From the sliding arm of a bath clamp, this part reaches down to the rocking inner jaw. Depths are below the slider's underside, where it is joined.

- Slider: 25 mm square tube, its end flush with this part's outer face.
- Guide: its floor has a notch 27 mm wide, through which this part passes.
- Jaw pivot: an M8 bolt crossing horizontally, 53 mm down, on the centre line. Washers, 1 mm thick, lie each side, inside a channel 28 mm wide.
- The channel's web stands 17.5 mm in front of the pivot and reaches 27 mm above and below it. The jaw must rock at least 8° each way, and this part must stop it from swinging right round.
- An open lower end can take a stock plug with a 4 mm head and a 1.6 mm edge radius.
- Load: 2800 N at the pivot, away from the bath wall.
- Splashed daily. 30,000 a year.

Square tube of 25 x 2.5 mm in S355 fits the notch with 1 mm a side, matches the slider's end so the joint can be welded all round, and leaves 0.5 mm beside each washer.

The bending is greatest at the top: 2800 N x 53 mm on about 1350 mm³ gives 110 MPa. At the bolt the two walls bear at 2800 / (2 x 2.5 x 8) = 70 MPa.

The length follows from the jaw's rocking. At 74 mm the tube ends 21 mm below the pivot, and the plug's head takes it to 25 mm. The web then meets the plug's rounded edge at about 13°. The other way, the web's top edge meets the tube at about 10°. Both pass the 8° needed, and no separate stop is wanted.

The tube is sawn square and cross-drilled 8.5 mm, which leaves room for the coat and lets the bolt pass freely.

The part in CadQuery (millimetres):

```python
"""Drop arm. Its origin is at the upper end, on the slider's underside, and +X points down."""

import cadquery as cq

TOP_Z = 112  # the guide's underside, as a height in the whole clamp
SLIDER = 25
SLIDER_WALL = 2.5
DROP_L = 74
GUIDE = 35  # outside of the guide, a square tube on the slider's axis
AXIS_Z = TOP_Z + GUIDE / 2
PIVOT_Z = 64  # the jaw's pivot, as a height in the whole clamp
PIVOT_HOLE_D = 8.5  # for the M8 bolt


def square_tube(side, wall, length):
    """Along x from 0."""
    bore_side = side - 2 * wall
    outer = cq.Workplane("YZ").rect(side, side).extrude(length).edges("|X").fillet(2 * wall)
    bore = cq.Workplane("YZ").rect(bore_side, bore_side).extrude(length).edges("|X").fillet(wall)
    return outer.cut(bore)


pivot_hole = (
    cq.Workplane("XZ")
    .center(AXIS_Z - SLIDER / 2 - PIVOT_Z, 0)
    .circle(PIVOT_HOLE_D / 2)
    .extrude(SLIDER, both=True)
)

result = square_tube(SLIDER, SLIDER_WALL, DROP_L).cut(pivot_hole)
```
